Under the filter of a coffee press, a thin mesh has to be held flat and carried along when the plunger is pulled up, against about 5 N of drag. The mesh is flat out to 42.5 mm radius, where its edge starts to curve upwards. An M4 rod passes through the centre, and a hand-tightened nut with an 8 mm hub clamps the stack from below. Coffee rises through the mesh into 1,450 mm² of holes in a plate above, and most of that area must stay open. The piece is rinsed by hand after each use, so it must have no sharp corners. Yearly need: 20,000.

A spoked ring supports the mesh at its edge and centre and leaves the rest open. It is stamped from 1 mm stainless 304 in one stroke of a compound die, then tumbled to take off the burrs.

The outside is 84 mm across, which keeps it on the flat of the mesh, just inside the curved edge. The ring is 4 mm wide and the four spokes 5 mm, leaving windows of about 3,750 mm². The spokes still cover some of the holes above, how many depending on how the plate is turned.

The windows' corners are rounded by 4 mm. At the centre these rounds fill in the crossing of the spokes to at least 5.2 mm radius, so the nut's 8 mm hub bears on solid metal all round without a separate hub. They also leave no tight corners to trap grounds. The centre hole is 4.2 mm, which slips over the M4 thread.

The part in CadQuery (millimetres):

```python
"""Cross plate."""

import cadquery as cq

CENTRE_HOLE = 4.2
PLATE_T = 1
CROSS_R, CROSS_RING, SPOKES, SPOKE_W, WINDOW_ROUND = 42, 4, 4, 5, 4

spokes = (
    cq.Workplane("XY")
    .polarArray(CROSS_R / 2, 0, 360, SPOKES)
    .box(CROSS_R, SPOKE_W, PLATE_T, centered=(True, True, False))
)

windows = (
    cq.Workplane("XY")
    .circle(CROSS_R - CROSS_RING)
    .extrude(PLATE_T)
    .cut(spokes)
    .edges("|Z")
    .fillet(WINDOW_ROUND)
)

cross = (
    cq.Workplane("XY")
    .circle(CROSS_R)
    .circle(CENTRE_HOLE / 2)
    .extrude(PLATE_T)
    .cut(windows)
)

result = cross
```
